On the port bow of a 2.4 kg pool-skimming boat, this arm gathers surface water toward the centre line and carries a free guide roller that meets the pool wall at 10 m a minute, a knock of 0.034 J. Take the roller's axis and its lower face as datum, in mm: the roller is 54 across and 12 thick, and its shoulder pin, threaded M4, seats at height 12.4. The water line is at height 29. The float's bow begins 23 astern with a corner of about 28 radius, its outer side lies 14 to 17 inboard, and a shelf 3 thick, its top at height 48, takes 2.9 x 9.5 thread-forming screws from below at 52.5 astern, 4.5 inboard and 31.5 astern, 11 inboard. Sun, salt and chlorine act on it all season; 20,000 a year.

The arm has to turn water inward and let the roller touch first. Its inner face runs from the bow outward and forward at about 54 degrees to the boat's course, then on to the tip as a blade 2.4 mm thick at its top. The wall is 66 mm high, from the roller's lower face to 37 mm above the water line, so ripples stay inside.

A notch under the tip takes the roller, which stands 18 mm outside the wall and 3 mm ahead of it. A 9 mm post, webbed to the walls, holds a heat-set M4 insert for the pin, because a thread cut in plastic would wear with each change of roller.

ASA is chosen for sun. The piece is a shell with 2 mm walls, open below, so one injection moulding forms it with both screw bosses. A collar 5 mm high follows the bow's curve and closes the joint to the float.

CAD program (CadQuery, mm):

```python
"""Port arm, drawn to starboard and mirrored at the end.

x runs astern, y to starboard, z up. The port roller's axis is at x -150.5, y -182, and its lower face at z 57.
"""

from math import radians, sin, tan
import cadquery as cq

WALL = 2.0
PLAY = 0.3  # between mouldings that only meet
PILOT_D = 2.4
BOSS_D = 6.4
HULL_TOP = 140
FLOAT_IN, FLOAT_OUT = (102.5, 96.5), (161.5, 169)
BOW, TRANSOM = (-123, -129.5), (72, 74.5)
BOW_R_IN, BOW_R_OUT = (31, 35), (24, 30)
ARM_TOP, ARM_BOTTOM, ARM_OUT, ARM_TIP, ARM_BLADE = 123, 57, 190, -173.5, 2.4
ARM_HEEL, ARM_THROAT, ARM_ROOT = (-93, -62), -164, (-126, 135)
COLLAR_H, COLLAR_END, COLLAR_SLOT = 5, -87, (-94, -87.5, 171.2, 173.6)
SHELF_TOP, ARM_SCREWS = 105, [(-98, 177.5), (-119, 171)]
ROLLER_AT, ROLLER_R, ROLLER_T, NOTCH_TOP = (-150.5, 182), 27, 12, 70.5
INSERT, POST_D, POST_WEB = (5, 8), 9, 216  # M4 heat-set insert and its post
PIN_BOSS = ARM_BOTTOM + ROLLER_T + 0.4


def slope(angle):
    return tan(radians(angle))


def block(x0, x1, y0, y1, z0, z1):
    return cq.Workplane("XY", origin=(x0, y0, z0)).box(x1 - x0, y1 - y0, z1 - z0, centered=False)


def outline(points, radii):
    """A closed flat wire through points, its corners rounded by radii."""
    points, edges, ends = [cq.Vector(*p) for p in points], [], []
    for k, (p, r) in enumerate(zip(points, radii)):
        a, b = (points[k - 1] - p).normalized(), (points[(k + 1) % len(points)] - p).normalized()
        half = a.getAngle(b) / 2
        ends.append((p + a * (r / tan(half)), p + (a + b).normalized() * (r / sin(half) - r), p + b * (r / tan(half)), r))
    for (start, crown, end, r), following in zip(ends, ends[1:] + ends[:1]):
        if r:
            edges.append(cq.Edge.makeThreePointArc(start, crown, end))
        edges.append(cq.Edge.makeLine(end, following[0]))
    return cq.Wire.assembleEdges(edges)


def loft(*wires):
    return cq.Workplane(obj=cq.Solid.makeLoft(list(wires), True))


def drafted(x0, x1, y0, y1, z0, z1, draft=1.0):
    """A block of that plan at z0, which narrows toward z1 by the draft."""
    d = abs(z1 - z0) * slope(draft)
    return (
        cq.Workplane("XY", origin=((x0 + x1) / 2, (y0 + y1) / 2, z0))
        .rect(x1 - x0, y1 - y0)
        .workplane(offset=z1 - z0)
        .rect(x1 - x0 - 2 * d, y1 - y0 - 2 * d)
        .loft(ruled=True)
    )


def peg(x, y, z0, z1, d, draft):
    """A round pin or boss, d across at z0, which narrows toward z1 by the draft."""
    length = abs(z1 - z0)
    return cq.Workplane(
        obj=cq.Solid.makeCone(d / 2, d / 2 - length * slope(draft), length, cq.Vector(x, y, z0), cq.Vector(0, 0, z1 - z0))
    )


def at_height(size, z):
    return size[0] + (size[1] - size[0]) * z / HULL_TOP


def float_plan(z, inset=0.0):
    x0, x1 = at_height(BOW, z) + inset, at_height(TRANSOM, z) - inset
    y0, y1 = at_height(FLOAT_IN, z) + inset, at_height(FLOAT_OUT, z) - inset
    return outline(
        [(x0, y0, z), (x1, y0, z), (x1, y1, z), (x0, y1, z)],
        (at_height(BOW_R_IN, z) - inset, 0, 0, at_height(BOW_R_OUT, z) - inset),
    )


def arm_plan(z, inset=0.0):
    f = (ARM_TOP - z) / (ARM_TOP - ARM_BOTTOM)
    grow = (ARM_TOP - z) * slope(0.6) - inset
    heel, out = ARM_HEEL[0] + (ARM_HEEL[1] - ARM_HEEL[0]) * f - 1.4 * inset, ARM_OUT + grow
    root, inner = (ARM_ROOT[0] - 1.24 * grow, ARM_ROOT[1]), ARM_OUT - ARM_BLADE - grow
    rake = (ARM_THROAT - ARM_ROOT[0]) / (ARM_OUT - ARM_BLADE - ARM_ROOT[1])
    diagonal = lambda y: (root[0] + rake * (y - root[1]), y, z)
    aft = [(heel + 0.73 * inset, out, z), (heel + 0.73 * (ARM_OUT - 150), 150, z), (-105, 125, z), diagonal(125)]
    if inset:
        return outline(aft + [diagonal(out)], (8 - inset, 0, 0, 0, 0.6))
    return outline(
        aft + [diagonal(inner), (ARM_TIP - grow, inner, z), (ARM_TIP - grow, out, z)],
        (8, 0, 0, 0, 14, 0.6, 1.6 + grow),
    )


def arm_body(inset=0.0):
    return loft(arm_plan(ARM_BOTTOM - bool(inset), inset), arm_plan(ARM_TOP - inset, inset))


x, y = ROLLER_AT

# the blade's top corner is rounded at the tip
tip = (
    cq.Workplane("XZ", origin=(0, 170, 0))
    .polyline([(ARM_TIP - 0.06, ARM_TOP), (ARM_TIP - 0.4, 90), (ARM_TIP + 30, 90), (ARM_TIP + 30, ARM_TOP)])
    .close()
    .extrude(-40)
    .edges("|Y").edges(">Z").edges("<X")
    .fillet(4.5)
)
arm = arm_body().cut(block(ARM_TIP - 2, ARM_TIP + 6, 180, 200, ARM_TOP - 6, ARM_TOP + 1).cut(tip))

collar = loft(
    float_plan(ARM_TOP - 1, -PLAY - 2.4), float_plan(ARM_TOP + COLLAR_H, -PLAY - 1.8)
).intersect(drafted(-140, COLLAR_END, 142, 180, ARM_TOP - 1, ARM_TOP + COLLAR_H))

arm = (
    arm.union(collar)
    .cut(arm_body(WALL))
    # room for the round bow and the roller
    .cut(loft(float_plan(40, -PLAY), float_plan(135, -PLAY)))
    .cut(peg(x, y, NOTCH_TOP, 50, 2 * (ROLLER_R + 1.2), -2))
    .cut(block(-190, x - 5, 160, 200, 50, NOTCH_TOP))
    .cut(drafted(*COLLAR_SLOT, ARM_TOP - WALL - 0.1, ARM_TOP + COLLAR_H, -1))
)

# webbed post for the roller's insert, and bosses for the two screws
web = (
    drafted(3, 7.4, -3, 3, ARM_TOP - 1, NOTCH_TOP, 0.55)
    .rotate((0, 0, 0), (0, 0, 1), POST_WEB)
    .translate((x, y, 0))
    .intersect(arm_body(WALL / 2))
)
insert_hole = (
    cq.Workplane("XZ", origin=(x, y, 0))
    .polyline([
        (0, PIN_BOSS),
        (INSERT[0] / 2, PIN_BOSS),
        (INSERT[0] / 2, PIN_BOSS + INSERT[1]),
        (INSERT[0] / 2 - 0.1, PIN_BOSS + INSERT[1] + 1),
        (INSERT[0] / 2 - 0.48, ARM_TOP - WALL - 1.5),
        (0, ARM_TOP - WALL - 1.5),
    ])
    .close()
    .revolve(360, (0, 0, 0), (0, 1, 0))
)
arm = (
    arm.union(peg(x, y, PIN_BOSS, ARM_TOP - 1, POST_D, -0.55))
    .union(drafted(x - 1.1, x + 1.1, y + 3, ARM_OUT - 0.6, ARM_TOP - 1, NOTCH_TOP + 6, 0.55))
    .union(web)
    .cut(insert_hole)
)
for at in ARM_SCREWS:
    arm = arm.union(peg(*at, SHELF_TOP, ARM_TOP - 1, BOSS_D, -0.7))
for at in ARM_SCREWS:
    arm = arm.cut(peg(*at, SHELF_TOP, ARM_TOP - WALL, PILOT_D, 0.55))

result = arm.mirror("XZ")
```
